Two video aerials stand on a horizontal bar at the head of a short mast on an inspection boat. Design the bar. Distances are along it from the mast's axis, aft positive.

- A plastic tee on the mast holds it from −28 to +28 mm, in a 13.0 mm bore, with adhesive.
- The aerials weigh 35 g each. Their eyes have a 12.8 mm bore, are 14 mm wide, and sit at −145 and +59 mm.
- Cable ties 3.6 mm wide go round the bar at −134, −35, +48 and +70 mm, the last outside the aft aerial.
- It is neither a handle nor a fender.
- Salt spray.
- 10 a year.

The aerials' eyes call for a 12.7 mm bar, which is a stock tube size. It leaves 0.1 mm in the eyes and 0.3 mm in the tee for adhesive, but only where the bar is bare. Paint 0.05 to 0.1 mm thick adds 0.1 to 0.2 mm to the diameter, and the eyes would not go on. So the forward 25 mm, the aft 40 mm and the 56 mm in the tee are masked before painting. What still shows is touched up once the adhesive has set.

Strength hardly enters. The forward aerial hangs 117 mm outside the tee, and 0.035 kg × 9.81 × 117 mm is only 0.04 N m. A tube with a 1.5 mm wall in 6061-T6 has ample stiffness, and painted aluminium stands the spray.

The length is 240 mm, from −157 to +83 mm. That gives 5 mm beyond the forward eye and 11 mm beyond the aft tie, so neither sits on the very end. The bar is therefore off-centre on the mast.

With no holes to drill, the tube is only sawn, masked and painted, and the aerials can be shifted before the adhesive sets.

CAD program (CadQuery, mm):

```python
"""Crossbar. Its z points aft from the bar's forward end; the mast's axis is at z = 157."""

import cadquery as cq

CROSSBAR_D = 12.7
CROSSBAR_WALL = 1.5
CROSSBAR_L = 240

d = CROSSBAR_D
wall = CROSSBAR_WALL
length = CROSSBAR_L

result = cq.Workplane("XY").circle(d / 2).circle(d / 2 - wall).extrude(length)
```
